In one burner bank of the kebab grill, eight gas pipes end in jets that must each point straight into a burner's mouth. The pipes are held only at their far ends. Design a support that keeps the jet ends in line; we need 60 a year.

Datum is the centre line of the bank's rear panel, on its inner face. The pipes run level across this line, 17 mm off the panel, one above another at a pitch of 170 mm. They are 13 mm across and straight for their last 77 mm, ending 21 mm past the line. The panel is 1.5 mm 304 steel and 1,424 mm high, with vent slots from 32 mm either side of the line.

The panel goes on after the pipes. It comes in at a slant, toward them and along them. The space is hot, and the load is only the pipes' own weight and shaking.

Since the panel is fitted after the pipes, the support has to ride on it and slide over the pipes. Closed holes would not allow that, so I use a comb with open slots.

It is one angle, laser cut and folded from 1.2 mm 304 sheet, and spot-welded inside the panel. The 20 mm foot fits between the vent slots. The other leg stands 28 mm off the panel, 11 mm beyond the pipes' axes, so each pipe is well inside its slot.

The eight slots are 13.5 mm wide, which leaves 0.25 mm on each side of a pipe: enough to slip on, and close enough to hold the jet's height. Their round ends are centred 17 mm from the panel. Between slots and foot 9 mm of metal remains, which keeps the comb in one stiff piece. At 1,230 mm long, it runs 20 mm past the axes of the outer pipes.

CAD program (build123d, mm):

```python
"""Pipe comb. Spot-welded inside the rear panel, it keeps each jet in line with its burner's mouth.

Origin: on the panel's inner face at half its height, 10 mm past the centre line toward the jets, where the slotted leg's outer face stands.
x runs along the pipes toward the jets, y from the pipes toward the panel, z along the panel's height.
"""

import math
from build123d import *

SKIN = 1.5
THIN_SKIN = 1.2
RADIANTS, RADIANT_PITCH = 8, 170
TAP_PIPE = 17  # from the panel's inner face to the pipes' axes


def folded(points, t=SKIN, radius=None):
    """The section of a folded sheet. The points run along one face, the metal lies to their left, bends have an inside radius of t unless one is given."""
    radius = radius or t
    points = [Vector(*p) for p in points]
    ways = [(b - a).normalized() for a, b in zip(points, points[1:])]
    lefts = [Vector(-w.Y, w.X) for w in ways]
    edges, ends = [], []
    for depth in (0, t):
        here = points[0] + lefts[0] * depth
        for k in range(1, len(ways)):
            turn = math.atan2(ways[k - 1].cross(ways[k]).Z, ways[k - 1].dot(ways[k]))
            r = radius + t if turn > 0 else -radius
            centre = points[k] - ways[k - 1] * (r * math.tan(turn / 2)) + lefts[k - 1] * r
            arc = [centre - n.normalized() * (r - depth) for n in (lefts[k - 1], lefts[k - 1] + lefts[k], lefts[k])]
            edges += [Edge.make_line(here, arc[0]), Edge.make_three_point_arc(*arc)]
            here = arc[2]
        edges.append(Edge.make_line(here, points[-1] + lefts[-1] * depth))
    ends = [Edge.make_line(points[k], points[k] + lefts[k] * t) for k in (0, -1)]
    return Face(Wire.combine(edges + ends)[0])


PIPE_D = 13
COMB = (20, 28, 1230)

foot, high, length = COMB
with BuildPart() as comb:
    extrude(folded([(0, -high), (0, 0), (-foot, 0)], THIN_SKIN), length / 2, both=True)
    with BuildSketch(Plane.YZ), Locations((-high, 0)), GridLocations(1, RADIANT_PITCH, 1, RADIANTS):
        SlotCenterToCenter(2 * (high - TAP_PIPE), PIPE_D + 0.5)
    extrude(amount=-THIN_SKIN, mode=Mode.SUBTRACT)

result = comb.part
```
